At 50 rpm, all day and without oil, this wheel steadies the top of a barber pole's film drum, which is 125 mm inside, 0.5 mm thick and bonded to it. It runs on a fixed acetal journal, 48 mm across and tapering to 47.7 mm, which reaches from a 53 mm shoulder 4 mm above the film's end to 7 mm below that end; the drum's weight rests elsewhere, and 1 to 3 mm of end play must remain for heat. For a lamp change the journal is drawn up and out through the wheel while the drum stays in place. We need 10,000 a year.

The journal has to leave through the hub, so the bore must be larger than 48 mm everywhere. It is 48.5 mm at its narrow end. With the draft of both parts the running play is 0.7 to 0.8 mm on the diameter, loose enough not to bind if the drum is slightly out of true. ABS on acetal runs dry, and the load is only what steadies the drum.

A 128 mm flange, 2 mm thick, lies on the film's end and leaves 2 mm below the shoulder as end play. The hub is 8 mm high, so it stays on the journal through that travel. Its upper edge has a lead-in for the returning journal.

The rim is 124.5 mm across, with 0.25 mm for glue and a taper that guides the film on. Three spokes join rim and hub. It is injection moulded, with one pin forming the bore, so there is no seam to rub.

CAD program (CadQuery, mm):

```python
"""Guide wheel. Runs on the journal, which is drawn out through its hub while the drum stays in place.

Drawn upside down: z = 0 is the flange's upper face in the pole, and +Z points down into the drum.
"""

from math import radians, tan
import cadquery as cq

DRAFT = 0.6
SLOPE = tan(radians(DRAFT))
DRUM_D = 126
FILM = 0.5
WHEEL_H, WHEEL_WALL, WHEEL_FLANGE_R, LEAD_IN = 12, 2, 64, 0.8
SPOKES = 3
SPOKE_H = 8
GLUE_GAP = 0.25
JOURNAL_D = 48
JOURNAL_PLAY = 0.5


def hub_bore(bore, hub_h):
    room = cq.Workplane(obj=cq.Solid.makeCone(bore / 2 + hub_h * SLOPE, bore / 2, hub_h))
    return room.union(cq.Workplane(obj=cq.Solid.makeCone(bore / 2 + LEAD_IN, bore / 2, LEAD_IN)))


bore = JOURNAL_D + JOURNAL_PLAY
hub_h = SPOKE_H

rim, hub, lean = DRUM_D / 2 - FILM - GLUE_GAP, bore / 2 + WHEEL_WALL, WHEEL_H * SLOPE
wheel = (
    cq.Workplane("XZ")
    .polyline([(rim - WHEEL_WALL, 0), (WHEEL_FLANGE_R, 0), (WHEEL_FLANGE_R, WHEEL_WALL), (rim, WHEEL_WALL), (rim - lean, WHEEL_H - 3 * LEAD_IN),
               (rim - LEAD_IN, WHEEL_H), (rim - WHEEL_WALL + lean, WHEEL_H)])
    .close()
    .revolve(360, (0, 0, 0), (0, 1, 0))
)
hub_cone = cq.Workplane(obj=cq.Solid.makeCone(hub + LEAD_IN / 2, hub, hub_h))
spokes = (
    cq.Workplane("XY")
    .polarArray(hub - 1, 90, 360, SPOKES)
    .rect(rim - hub, WHEEL_WALL, centered=(False, True))
    .extrude(SPOKE_H, taper=DRAFT)
)
wheel = wheel.union(hub_cone).union(spokes).cut(hub_bore(bore, hub_h))

result = wheel
```
